Please design the wall between the battery bay and the drive bay of a flameproof hull. Gas may explode in either bay alone, at 1 MPa; the test is 1.5.

Take the middle of the inside floor as datum. The side walls are 590.9 apart, and the front deck's underside is 218.5 up. The rear deck butts on the wall's rear face between 178 and 200.5 up. On the same face a keel's post, 15.9 thick, is welded up the middle from the floor to 178. Floor stiffeners, 15.9 high, are welded to the front face.

Four potted cable bushings, M25 x 1.5, screw in from the front at x -205, 35, 78 and 118, all 141.5 up. Each needs at least five full threads. We build 150 a year.

Either bay can load this wall, so it has to be as strong as the hull around it, and it is welded along every edge. A laser-cut rectangle of S355 does that, 590.9 x 218.5 and 9.53 thick.

The rear deck, welded on from 178 up, cuts the wall's free height to 178, and the keel's post halves its length. Each half is about 288 x 178, and clamped it sees 0.47 x 1 x 178² / 9.53² = 164 MPa. The test raises that to 246, against a yield of 355. Without the post the factor would be about 0.5, and the test would reach 262, so this wall does not depend on the post.

The thickness also serves the bushings: 9.53 / 1.5 gives 6.4 threads, so they screw straight into the plate without bosses. The four holes are tapped before welding.

CAD program (build123d, mm):

```python
"""Bulkhead, drawn lying flat: the origin is the middle of its lower edge, on the rear face; y is up and z points to the front.
Heights named _Z count from the ground; the inside floor is at FLOOR_Z."""

from build123d import *

HULL_W = 610
WALL = 9.53
BELLY_Z = 115
BATTERY_DECK_Z = 360
BATTERY_DECK_T = 17
INNER_X = HULL_W / 2 - WALL
FLOOR_Z = BELLY_Z + WALL
BATTERY_RIM_Z = BATTERY_DECK_Z - BATTERY_DECK_T
BUSHING_XS = {"plus": -205, "minus": 35, "charge": 78, "signal": 118}
BUSHING_Z = 266
BUSHING_D = 25

with BuildPart() as plate:
    Box(2 * INNER_X, BATTERY_RIM_Z - FLOOR_Z, WALL, align=(Align.CENTER, Align.MIN, Align.MIN))
    with Locations(*[(x, BUSHING_Z - FLOOR_Z) for x in BUSHING_XS.values()]):
        Hole(BUSHING_D / 2)

result = plate.part
```
